Above the stored shutter of a medicine cabinet, something must hold the side run of the shutter's top track and steady the head of an inner wall. Taking the cabinet's outer left face, its front and the track's upper face as datums, the side wall's inner face is at 1.2 mm, the inner wall's near face at 158.8 mm, the track's two 4.2 mm tapping screws come up at 53.5 across, 131 and 321 back, and the inner wall's screws arrive 11 up at the same two depths; along the side wall only 21 mm is free upward, and front to back there is room from 40 to 408. The track weighs half a kilogram, the 7 kg shutter stands on the floor and only part of its 0.3 J stop blow reaches here, and 300 are needed a year for dry indoor use.

The loads are small, so the part is really a bridge that puts screw holes in the right places. A channel does that in one piece: a level web for the track and an upright flange at each end, one welded to the side wall, the other backing the inner wall. The flanges are 20 mm high, just inside the 21 mm that is free.

It is laser cut from DC01, bent, and powder coated with the shell. I use 1.5 mm sheet so that the tapping screws have more to bite on than in the 1.2 mm walls; the four pilot holes are 3.2 mm. The channel runs from 52 to 400 mm back, so both pairs of screws sit well inside its ends. It opens upward and leaves the underside flat for the track.

The model, in FreeCAD:

```python
"""Bearer. Carries the top track, and steadies the false wall. Its underside lies at z = 0."""

import FreeCAD as App
import Part
from FreeCAD import Vector

LAP = 20
SKIN = 1.2
PLATE = 1.5
PILOT = 3.2
BEARER_Y = (52, 400)
EAR_SCREW = 11
TRACK_SIDE = 37
TRACK_WALL = 1.5
GROOVE = 12
LINER = 1
FOOT = (220, 16)
FOOT_SCREWS = 190
FOOT_Y = 226
FALSE_X = 160
WALL_SCREW_Y = (FOOT_Y - FOOT_SCREWS / 2, FOOT_Y + FOOT_SCREWS / 2)
X, Z = Vector(1, 0, 0), Vector(0, 0, 1)

SEAT_HALF = GROOVE / 2 + LINER
TRACK_HALF = SEAT_HALF + TRACK_WALL
FOOT_SIDE = (TRACK_SIDE + TRACK_HALF + FOOT[1] / 2, FOOT_Y)
SIDE_SCREWS = [(FOOT_SIDE[0], y) for y in WALL_SCREW_Y]

wall = FALSE_X - SKIN


def block(depth, radius):
    """Block bounded by the sheet's surface at this depth, with its two lower long edges rounded."""
    box = Part.makeBox(
        wall - SKIN - 2 * depth,
        BEARER_Y[1] - BEARER_Y[0],
        LAP - depth,
        Vector(SKIN + depth, BEARER_Y[0], depth),
    )
    bends = [e for e in box.Edges if e.BoundBox.YLength > 1 and e.BoundBox.ZMax < LAP / 2]
    return box.makeFillet(radius, bends)


# The sheet is bent with an inside radius of PLATE
part = block(0, 2 * PLATE).cut(block(PLATE, PLATE))

holes = [Part.makeCylinder(PILOT / 2, PLATE, Vector(x, y, 0), Z) for x, y in SIDE_SCREWS]
holes += [Part.makeCylinder(PILOT / 2, PLATE, Vector(wall - PLATE, y, EAR_SCREW), X) for y in WALL_SCREW_Y]

result = part.cut(holes)
Part.show(result)
```
